A fitter reaches a lift motor's plug, some sensor nuts and two grease points through an opening in the shuttle's lower housing, and that opening needs a cover. It is 244 mm long and 32 mm high, in an upright sheet wall 1.5 mm thick. The wall stays flat for 12 mm below the opening and 40 mm above it, and for at least 30 mm past each end. The cover keeps dust and fingers out, carries no load, and comes off a few times a year with one small key. It is in plain view overhead. Each year takes 100.

With no load and a flat wall, a flat sheet will do. I use 1.5 mm 5052-H32, laser-cut and powder coated to suit the view.

It is 52 mm high, overlapping the opening by 10 mm above and below, which keeps it 2 mm off the wall's bend. At 293 mm long it overlaps the ends by 19 mm or more, and there the four M3 screws sit, 10 mm outside the opening. So no screw or nut stands in the fitter's way. One end of the outline slopes.

The holes are 3.4 mm, loose enough for the coating and for small errors in the wall. The corners have a 2 mm radius and the cut edges a 0.3 mm break, since a hand holds the piece by its rim.

The model, in CadQuery:

```python
"""Hatch. Gives the way to the lift motor's plug, the sensors' nuts and the grease of slewing ring and neck."""

import cadquery as cq

CLEAR = {3: 3.4, 4: 4.5, 5: 5.5, 6: 6.6, 8: 9, 10: 11}
EDGE_BREAK = 0.3  # on the open cut edges of sheet too large to tumble
HATCH = [(-97, 29), (196, 29), (196, 81), (-87, 81)]  # x, and height over the housing's underside
HATCH_SCREWS = [(x, z) for x in (-78, 186) for z in (39, 71)]
SKIN = 1.5

# Both rims of the outline are chamfered; round holes stay square under their screws.
hatch = (
    cq.Workplane("XY")
    .polyline(HATCH)
    .close()
    .extrude(SKIN)
    .edges("|Z")
    .fillet(2)
    .faces("|Z")
    .edges()
    .chamfer(EDGE_BREAK)
    .faces(">Z")
    .workplane(origin=(0, 0, 0))
    .pushPoints(HATCH_SCREWS)
    .hole(CLEAR[3])
)

result = hatch
```
